Two of these hold a valve door's 21.92 mm pivot pin down in its yoke, one on each 18.5 mm wide ear, so 800 are needed a year. Seen along the pin, with its axis as datum, the ear's two upper faces rise outwards from the axis at 30° and end 23.6 mm out; above, the door leaves 17.4 mm over the axis and must rock 2° each way over ears that reach 34 mm from the middle. With the cap loose the pin turns by hand for setting; after that it must stay put in high vacuum, even when a sticking door pulls 3.1 kN up on each cap.

Rocking 2° at 34 mm takes 1.2 mm of the 17.4 mm, so the cap's top is kept at 16 mm. That leaves 5 mm of metal over the 22 mm bore, across the ear's full 18.5 mm width.

The underside follows the ear's sloping faces with a 0.5 mm gap, so the screws squeeze the pin and not the ear. Two M5 screws come from below, square to those faces and therefore leaning 30°. Their axes pass 17.2 mm from the pin's, with 3.7 mm of wall to the bore. A 3.1 kN pull puts 3.1 / (2 × cos 30°) = 1.8 kN on each.

Threads run right through the cap, which leaves no blind hole to hold air in the vacuum.

The outline is the same over the whole thickness, so 304 is contoured on end, faced to thickness and tapped in a jig that sets the lean. The top corners have 4 mm radii.

The model, in OpenSCAD:

```openscad
// Pin cap.

$fn = 96;

YOKE_W = 68;
YOKE_GAP = 31;
PIN_D = 22;
LEAN = 30;  // of the cap screws
EAR_R = 23.6;
CAP_SCREW_R = 17.2;
CAP_T = (YOKE_W - YOKE_GAP) / 2;
CAP_TOP = 16;
CAP_GAP = 0.5;
CAP_CORNER = 4;

// [x, z] from the pivot of a point r out from it and some way along a cap screw.
function leaning(r, along, side = 1) =
    [side * (r * cos(LEAN) - along * sin(LEAN)), r * sin(LEAN) + along * cos(LEAN)];

// Where the ear's flank, r out from the pivot, passes the height z.
function flank_x(r, z) = (r - z * sin(LEAN)) / cos(LEAN);

// Points of an arc about c, from angle a to angle b.
function arc(c, r, a, b, steps = 16) =
    [for (i = [0:steps]) let (t = a + (b - a) * i / steps) c + r * [cos(t), sin(t)]];

// On a cap screw's axis, with z away from its head.
module on_cap_screw(side) {
    p = leaning(CAP_SCREW_R, 0, side);
    translate([p[0], 0, p[1]])
        rotate([0, -side * LEAN, 0])
            children();
}

module face() {
    corner_z = CAP_TOP - CAP_CORNER;
    corner_x = flank_x(EAR_R - CAP_CORNER, corner_z);
    difference() {
        polygon(concat(
            [[0, CAP_GAP / cos(LEAN)], leaning(EAR_R, CAP_GAP)],
            arc([corner_x, corner_z], CAP_CORNER, LEAN, 90),
            arc([-corner_x, corner_z], CAP_CORNER, 90, 180 - LEAN),
            [leaning(EAR_R, CAP_GAP, -1)]
        ));
        circle(d = PIN_D);
    }
}

module cap() {
    difference() {
        rotate([90, 0, 0])
            linear_extrude(height = CAP_T, center = true)
                face();
        for (side = [-1, 1])
            on_cap_screw(side)
                cylinder(d = 5, h = CAP_TOP);  // M5, through
    }
}

cap();
```
